The last stage of a robot's telescopic fork needs a top that slides under a tote and carries it. Take the middle of the fork as origin, x along its travel.

Two bars run along x. Their flat flanges, 7 mm thick, lie at y ±36 to ±51 and are 510 mm long. The tray rests on them. Gear racks pass 4 mm below the flanges' upper face. The screw heads of two gear idlers, 16 mm across and at y 100 and y -80, pass only 1 mm below it. To either side, fixed caps begin at y ±133, and the tray must slide between them.

The tote weighs up to 30 kg, is 650 x 450 mm, and has four pockets underneath at x ±200, y ±90. Locating pins, each held by one M4 screw, must stand there. The tray's surface must stand wear from plastic totes. Total height counts, since the tray passes under stored totes. We need 600 a year.

Height is the scarce size, so the tray is a flat plate only 4 mm thick, 480 x 260 mm, with 3 mm to the caps on each side. The corners are rounded to 12 mm.

Stiffness allows this. If half the tote's 294 N stood on one long edge, 79 mm outside the bar, the plate would see 11.6 Nm, or 9 MPa, and sag less than 0.5 mm.

The 4 mm also suits the screws. Eight countersunk M4 go into the flanges; their heads sink 2.3 mm and leave the top flush for the tote. Four dowels keep the bars parallel. The pins' holes are tapped M4 in the plate itself, so no nuts hang down toward the racks. The tips of the pins' M4 x 10 screws stand out 0.5 mm underneath, which leaves 0.5 mm of height over the idlers' screw heads. That is too little: under a full tote the play of the fork's rollers takes up to 0.3 mm of it and the plate's sag at the pins about 0.2 mm, and the tips run right along the edges of those heads. So the pins' screws must be ground down to 9.5 mm; they then end flush, and still fill the plate's 4 mm of thread.

It is laser-cut from 6061, drilled, countersunk and tapped in a jig, and anodised against wear. The dowel holes come last: they are drilled and reamed through tray and bars together.

The model, in CadQuery:

```python
"""Tray. Heights (z) count from the floor that the robot stands on; the flanges' upper face lies at 366."""

import cadquery as cq

DOWEL_D = 3
TIE_LONG = 480
TRAY_Z = 366
TRAY_TOP = 370
TRAY_HALF = 130
TOTE_PINS = [(x, y) for x in (-200, 200) for y in (-90, 90)]
CLEARANCE = {3: 3.4, 4: 4.5, 5: 5.5, 6: 6.6}
SCREW_D = 4
HEAD_D = 2 * (1.12 * SCREW_D + 0.05)

TRAY_SCREWS = [(x, y) for x in (-70, 70, -205, 205) for y in (-41, 41)]
TRAY_DOWELS = [(x, y) for x in (-190, 190) for y in (-41, 41)]

part = (
    cq.Workplane("XY", origin=(0, 0, TRAY_Z))
    .rect(TIE_LONG, 2 * TRAY_HALF)
    .extrude(TRAY_TOP - TRAY_Z)
    .edges("|Z")
    .fillet(12)
    .faces(">Z")
    .workplane(origin=(0, 0, TRAY_TOP))
    # Clearance holes, with their countersinks.
    .pushPoints(TRAY_SCREWS)
    .cskHole(CLEARANCE[SCREW_D], HEAD_D, 90)
    # Dowel holes
    .pushPoints(TRAY_DOWELS)
    .hole(DOWEL_D)
    # Tapped holes: through a wall
    .pushPoints(TOTE_PINS)
    .hole(SCREW_D)
)

result = part
```
